One rod links the piston of an air gripper to its three jaws and has to move them exactly together, pushing with 266 N and pulling with 246 N, at worst all on one jaw, for two million cycles a year. Take as datum the centre of the jaws' tails when the jaws stand parallel: the tails are 3.9 mm rounds, 5 mm wide, spaced 120 degrees apart, and slide between 3.8 and 6.7 mm from the axis as the rod moves 0.6 mm back and 2.4 mm forward; their inner ends are blunted and come no nearer to the axis than 2.4 mm. Ahead lie a 6 mm bush with a rubber seal, from 6.3 to 12.5 mm, and an aluminium piston whose 6 mm counterbore bottoms at 14.4 mm, followed by an M4 thread to 19.9 mm; a steel stop strikes the rod's end, which must stand clear of the piston, and the linkage has a 15.5 mm bore ahead, up to the bush, and room to 7 mm behind. The shop needs 500 a year.

A groove all the way round the rod's head drives the three tails together and is a plain turning job. It is 4 mm wide between 1.5 mm flanges 14.5 mm across, so the tails stay covered even at 6.7 mm out.

The neck in the groove works hard. When one jaw alone resists opening, it bends at 246 × 6.7 / 6.3 = 262 MPa, plus 20 MPa of pull. That load, the wear and the rubber seal call for 420 stainless, hardened and ground, with 1 mm fillets at the neck.

The shaft is 5.97 mm across for the bush. It ends in a shoulder that takes the closing thrust, and its long chamfer lets the seal slide on unhurt. The opening pull puts 246 / 7.1 = 35 MPa on the M4 thread's 3 mm relief. One-sided jaw loads also bend this joint, so the piston must sit tight on the shoulder. The end stands 0.2 mm proud of the piston, to meet the stop.

A milled hexagon, 7 mm across flats, behind the head holds the rod while the piston is tightened.

The model, in CadQuery:

```python
"""Piston rod. Origin: the middle of the groove"""

import math

import cadquery as cq

LEAD = 0.3  # chamfer of the head's rims, and radial depth of the lead-in at the shaft's end
SEAL_LEAD = 0.5  # length of the 30 degree lead-in that an O-ring passes
HEAD_ROOM_TO_S = 19.8
ROD_D, ROD_PLAY = 6, 0.03
CLOSING = 0.6  # the part of the stroke that closes the jaws past parallel
BUSH_S, BUSH_L = HEAD_ROOM_TO_S, 6.2
PISTON_PILOT_L = 1.3
HUB_L = 6.8
PISTON_S = BUSH_S + BUSH_L + CLOSING
TAIL_S = 13.5
HEAD_D, FLANGE_T, GROOVE_W, NECK_D = 14.5, 1.5, 4, 4
ROD_HEX_AF, ROD_HEX_L = 7, 2
ROD_THREAD_D, ROD_RELIEF_D, ROD_RELIEF_L = 4, 3, 1.2
ROD_SHOULDER = PISTON_S + PISTON_PILOT_L - TAIL_S  # from the middle of the groove
ROD_PROUD = 0.2  # of the piston's hub, so that steel meets the stop screw
ROD_END = PISTON_S + HUB_L + ROD_PROUD - TAIL_S
ROOT_FILLET, NECK_FILLET = 0.4, 1

head, neck, rod = HEAD_D / 2, NECK_D / 2, (ROD_D - ROD_PLAY) / 2
thread, relief, inner, outer = ROD_THREAD_D / 2, ROD_RELIEF_D / 2, GROOVE_W / 2, GROOVE_W / 2 + FLANGE_T

piston_rod = (
    cq.Workplane("XZ")
    .polyline([
        (0, -outer), (head - LEAD, -outer), (head, LEAD - outer), (head, -inner), (neck, -inner),
        (neck, inner), (head, inner), (head, outer - LEAD), (head - LEAD, outer), (rod, outer),
        (rod, ROD_SHOULDER - SEAL_LEAD), (rod - LEAD, ROD_SHOULDER), (relief, ROD_SHOULDER),
        (relief, ROD_SHOULDER + ROD_RELIEF_L), (thread, ROD_SHOULDER + ROD_RELIEF_L),
        (thread, ROD_END - (thread - relief)), (relief, ROD_END), (0, ROD_END),
    ])
    .close()
    .revolve(360, (0, 0, 0), (0, 1, 0))
)
piston_rod = (
    piston_rod.edges("%CIRCLE")
    .filter(lambda e: abs(e.Center().z - outer) < 0.01 and abs(e.radius() - rod) < 0.01)
    .fillet(ROOT_FILLET)
)
piston_rod = (
    piston_rod.edges("%CIRCLE")
    .filter(lambda e: abs(abs(e.Center().z) - inner) < 0.01 and abs(e.radius() - neck) < 0.01)
    .fillet(NECK_FILLET)
)

# Hexagon to hold the rod while the piston is tightened
hexagon = (
    cq.Workplane("XY", origin=(0, 0, -outer))
    .polygon(6, ROD_HEX_AF / math.cos(math.pi / 6))
    .extrude(-ROD_HEX_L)
)

result = piston_rod.union(hexagon)
```
